A stiff Ø16 mm welding lead leaves the robot's turret and crosses to the swinging lower arm. It needs one firm hold on the way, and this part provides it.

Take the lower of two cast bosses as datum, x forward and z up. Both bosses are about Ø24 mm at their faces, in one upright plane, and tapped M6; the upper one is at x -37, z +92. The lead is held by a strap clamp centred at x -22, z +35. Its two M4 screws sit 16 mm either side of that centre, on a line 72° below horizontal toward the front. The strap is 1 mm thick and the screws are M4x5. A Ø32 mm sleeve passes between the bosses, 20 mm or more behind their faces.

Allow for a 100 N pull on the lead, square to the bosses' plane. Weld spatter lands here. 300 a year.

Both bosses and the clamp lie in parallel planes, so a flat plate does the whole job and nothing has to be bent. It is laser cut from 4 mm mild steel, tumbled, and powder coated against rust.

The thickness comes from the clamp's screws: with a 1 mm strap, an M4x5 has 4 mm left, which the plate's tapped holes use fully without a point standing out behind. No loose nuts are needed.

The plate bridges the sleeve. With 100 N in the middle of a 99 mm span, the bending moment is 100 x 99 / 4 = 2,475 N mm. The plate is about 50 mm wide there, so the stress is about 19 MPa.

The outline is a cord round five circles: R13 at the bosses, R10 to R12 round the clamp's feet. It has no inside corners, and both M6 holes are 6.6 mm.

The model, in CadQuery:

```python
"""Lead bracket, lying flat: x is forward and y is up, its back is on z = 0 and the clamp's side on z = 4. The lower boss, the brief's datum, is at x 24, y 197."""

import math
import cadquery as cq

CLEAR = {3: 3.4, 4: 4.5, 5: 5.5, 6: 6.6, 8: 9, 10: 11, 16: 18}


def polar(radius, angle, centre=(0, 0)):
    return centre[0] + radius * math.cos(math.radians(angle)), centre[1] + radius * math.sin(math.radians(angle))


def circle_of(count, pcd, start=0, centre=(0, 0)):
    return [polar(pcd / 2, start + 360 * k / count, centre) for k in range(count)]


def tangents(circles):
    """A cord laid anticlockwise round circles (u, v, r). For each circle: centre, r, and the angles at which the cord comes and goes."""
    angles = [math.degrees(math.atan2(b[1] - a[1], b[0] - a[0]) - math.acos((a[2] - b[2]) / math.dist(a[:2], b[:2]))) for a, b in zip(circles, [*circles[1:], circles[0]])]
    return [(c[:2], c[2], angles[k - 1], angles[k - 1] + (angles[k] - angles[k - 1]) % 360) for k, c in enumerate(circles)]


def outline(circles):
    """The closed wire of that cord."""
    arcs = [[polar(r, a, c) for a in (a0, (a0 + a1) / 2, a1)] for c, r, a0, a1 in tangents(circles)]
    cord = cq.Workplane("XY").moveTo(*arcs[-1][2])
    for start, middle, end in arcs:
        cord = cord.lineTo(*start).threePointArc(middle, end)
    return cord.close()


BRACKET_BOSSES = [(-13, 289), (24, 197)]
BRACKET_T = 4

SADDLE_HOLES = 16
TURRET_SADDLE_AT, TURRET_SADDLE_ANGLE = (2, 232), -72
LEAD_BRACKET = [(-14, 236, 12), (6, 204, 12), (*BRACKET_BOSSES[1], 13), (16, 246, 10), (*BRACKET_BOSSES[0], 13)]

result = (
    outline(LEAD_BRACKET)
    .extrude(BRACKET_T)
    .faces(">Z")
    .workplane(origin=(0, 0, BRACKET_T))
    .pushPoints(BRACKET_BOSSES)
    .hole(CLEAR[6])
    .faces(">Z")
    .workplane(origin=(0, 0, BRACKET_T))
    .pushPoints(circle_of(2, 2 * SADDLE_HOLES, TURRET_SADDLE_ANGLE, TURRET_SADDLE_AT))
    .hole(4)
)
```
